Needed: a thumb latch that keeps a drone's folding arm up while it stands or lands. Thrust is taken elsewhere.

Measure from the arm's pivot, x outwards, z up. The latch turns on a 4 g6 pin at x = -21, z = 45, between ears 8.2 mm apart on the arm. The flat rib under it is at z = 40. It must hold a fixed 5 mm cross pin at x = -37, z = 45, and let go after 15 degrees. A coil spring, 6 mm across, stands at x = -7 in a seat whose floor is at z = 36.5; it should be about 16 mm long when the latch is shut.

The arm's weight pulls with 100 N at the cross pin, 200 N in a 2 g landing. The latch must click home by itself and open with a gloved thumb. The body's wall stands behind it at x = -47, with a slot 44 mm wide, whose top is at z = 60. 720 a year.

This is a two-armed lever: hook at one end, thumb pad at the other, spring under the pad. I mill it from 7075 and anodise it, since its profile can be cut from one side.

The hook's face lies 0.15 mm behind the cross pin and reaches 2 mm below the pin's centre. A sloping nose rides over the pin, so the latch clicks shut. The arm's pull stresses the neck over the cross pin most, 6.2 mm high and 8 mm wide. 200 N at 5.9 mm gives 1,180 / 51 = 23 MPa, and the pull adds 4.

The body is 8 mm wide, which leaves 0.2 mm between the ears. From x = -9 outwards it widens to a pad of 22 mm for a glove. A 1.5 mm deep seat under the pad keeps the spring in place at 16 mm length. The seat also cuts into the 8 mm body, so the weakest section is at x = -9: 1.5 mm thick over the seat and 3 mm beside it, with a modulus of 5.5 mm³. A hard thumb, 50 N at the pad's outer edge, gives 50 x 11 / 5.5 = 100 MPa there, a fifth of the yield strength of 7075-T6.

A flat and an edge on the underside meet the rib: the flat when shut, the edge after 15 degrees, so the spring can't be crushed. The top stays at z = 54. After 15 degrees it reaches z = 59.7 at x = -41, nearly 6 mm in front of the body's wall.

CAD program (CadQuery, mm):

```python
"""Arm latch."""

import math

import cadquery as cq

CATCH_X = -37
CATCH_D = 5
LATCH_X = -21
LATCH_Z = 45
LATCH_PIN_D = 4
RIB_Z = 40
LATCH_W, LATCH_SWING, HOOK_DEPTH, HOOK_NOSE, HOOK_PLAY = 8, 15, 2, -45.5, 0.15
PAD_W, PAD_FROM, PAD_STEP, PAD_TO, PAD_Z, PAD_T = 22, -13, -9, 2, 51, 3
SPRING_X = -7
SPRING_SEAT_D = 6.5
SPRING_HIGH = 52.5


def at_points(body, points):
    return body.edges("|Y").filter(lambda e: any((e.Center() - cq.Vector(x, 0, z)).Length < 0.01 for x, z in points))


face, over = CATCH_X - CATCH_D / 2 - HOOK_PLAY, LATCH_Z + CATCH_D / 2 + 0.3  # the hook's face, and its throat over the catch pin
swing, drop = math.radians(LATCH_SWING), RIB_Z - LATCH_Z
heel = (LATCH_X + 6 * math.cos(swing) - drop * math.sin(swing),
        LATCH_Z + 6 * math.sin(swing) + drop * math.cos(swing))  # lands on the rib when the pad is pressed
rest, top = LATCH_X - 6, PAD_Z + PAD_T

latch = (
    cq.Workplane("XZ")
    .polyline([(HOOK_NOSE, over + 1), (face - 1, LATCH_Z - HOOK_DEPTH), (face, LATCH_Z - HOOK_DEPTH), (face, over), (CATCH_X + 5, over), (rest - 2, RIB_Z), (rest, RIB_Z),
               (LATCH_X, RIB_Z + 1.2), heel, (PAD_FROM, PAD_Z), (PAD_TO, PAD_Z), (PAD_TO, top), (HOOK_NOSE, top)])
    .close()
    .extrude(PAD_W / 2, both=True)
)
latch = at_points(latch, [(face, over), (CATCH_X + 5, over), (PAD_FROM, PAD_Z)]).fillet(1.6)
latch = at_points(latch, [(PAD_TO, top), (HOOK_NOSE, top)]).fillet(1.5)

pin_hole = cq.Workplane("XZ").center(LATCH_X, LATCH_Z).circle(LATCH_PIN_D / 2 + 0.025).extrude(PAD_W, both=True)
# narrow between the ears, wide at the thumb pad
sides = (
    cq.Workplane("XY", origin=(PAD_STEP - 30, 0, LATCH_Z))
    .pushPoints([(0, s * (LATCH_W + PAD_W) / 2) for s in (1, -1)])
    .box(60, PAD_W, 30)
)
spring_seat = cq.Workplane("XY", origin=(SPRING_X, 0, PAD_Z)).circle(SPRING_SEAT_D / 2).extrude(SPRING_HIGH - PAD_Z)

result = latch.cut(pin_hole).cut(sides).cut(spring_seat)
```
